Two neighbouring AA cells lie side by side, one reversed. This piece joins the plus pole of one to the spring under the other. Each box has two, so 400,000 a year.

Datum: middle of its back face, x across the cells, z toward them, mm. The cell axes are at x ±7.85. The plus pole, up to 5.5 in diameter, rests at z 1.3. The other cell's spring stands on the piece: 5.0 outside, 4.0 inside, 0.5 wire. It must be fixed to it before assembly.

The plastic body holds the piece against a wall in two facing slots, 24.9 apart at their ends and 0.6 wide, open at the top. Lips cover 0.8 of each end. Height available is 8. It is pushed in by hand and must not rattle out.

Each cell presses with up to 6.5 N; current is 20 mA. Damp air is possible.

At 20 mA, plain DC01 steel conducts well enough and costs less than bronze. Nickel plating keeps the contact faces from rusting. The piece is stamped from 0.5 mm strip in a progressive die.

The plate is 24.7 x 8 mm with rounded corners and fits the slots with 0.1 mm at each end. A small tooth on each end stands out 0.4 mm and so bites 0.3 mm into the plastic. That holds the plate without a screw or glue.

For the plus pole, a button is embossed 0.8 mm high with a 3 mm flat top, which brings it to z 1.3.

For the spring, a collar is drawn up 1.2 mm. At 3.9 mm it slips into the 4.0 mm coil, and its rim is then flared to 4.3 mm over the end turn. The spring and plate go into the box as one piece.

The model, in CadQuery:

```python
"""Bridge contact."""

import cadquery as cq

cell_pitch = 15.7
strip_t, plate_w, plate_h, plate_r = 0.5, 9, 8, 1
pip_d, pip_h = 3, 0.8
spring_d = 5
spring_wire = 0.5
collar_d, collar_h, flare_d, flare_h = 3.9, 1.2, 4.3, 0.5  # the spring slips over the collar, which is then swelled and flared over its end coil
tooth_w, tooth_h = 1, 0.4  # a barb on each edge of a plate bites 0.3 into the end of its slot
flared = True
width = cell_pitch + plate_w
pips = [-cell_pitch / 2]
collars = [cell_pitch / 2]

# embossed pips for plus poles, drawn collars for springs
neck, rim = (spring_d / 2 - spring_wire, flare_d / 2) if flared else (collar_d / 2, collar_d / 2)
skin, top = strip_t / 2, strip_t + collar_h

teeth = (
    cq.Workplane("XY")
    .polyline([
        (-width / 2 - tooth_h, 0),
        (-width / 2, -tooth_w / 2),
        (width / 2, -tooth_w / 2),
        (width / 2 + tooth_h, 0),
        (width / 2, tooth_w / 2),
        (-width / 2, tooth_w / 2),
    ])
    .close()
    .extrude(strip_t)
)
plate = (
    cq.Workplane("XY")
    .rect(width, plate_h)
    .extrude(strip_t)
    .edges("|Z")
    .fillet(plate_r)
    .union(teeth)
)

for x in pips:
    pip = cq.Workplane(obj=cq.Solid.makeCone(pip_d / 2 + pip_h, pip_d / 2, pip_h)).translate((x, 0, 0))
    plate = plate.union(pip.translate((0, 0, strip_t))).cut(pip)

for x in collars:
    bore = cq.Workplane("XY").center(x, 0).circle(neck - skin).extrude(strip_t)
    collar = (
        cq.Workplane("XZ", origin=(x, 0, 0))
        .polyline([
            (neck - skin, 0),
            (neck, 0),
            (neck, top - flare_h),
            (rim, top),
            (rim - skin, top),
            (neck - skin, top - flare_h),
        ])
        .close()
        .revolve(360, (0, 0, 0), (0, 1, 0))
    )
    plate = plate.cut(bore).union(collar)

result = plate
```
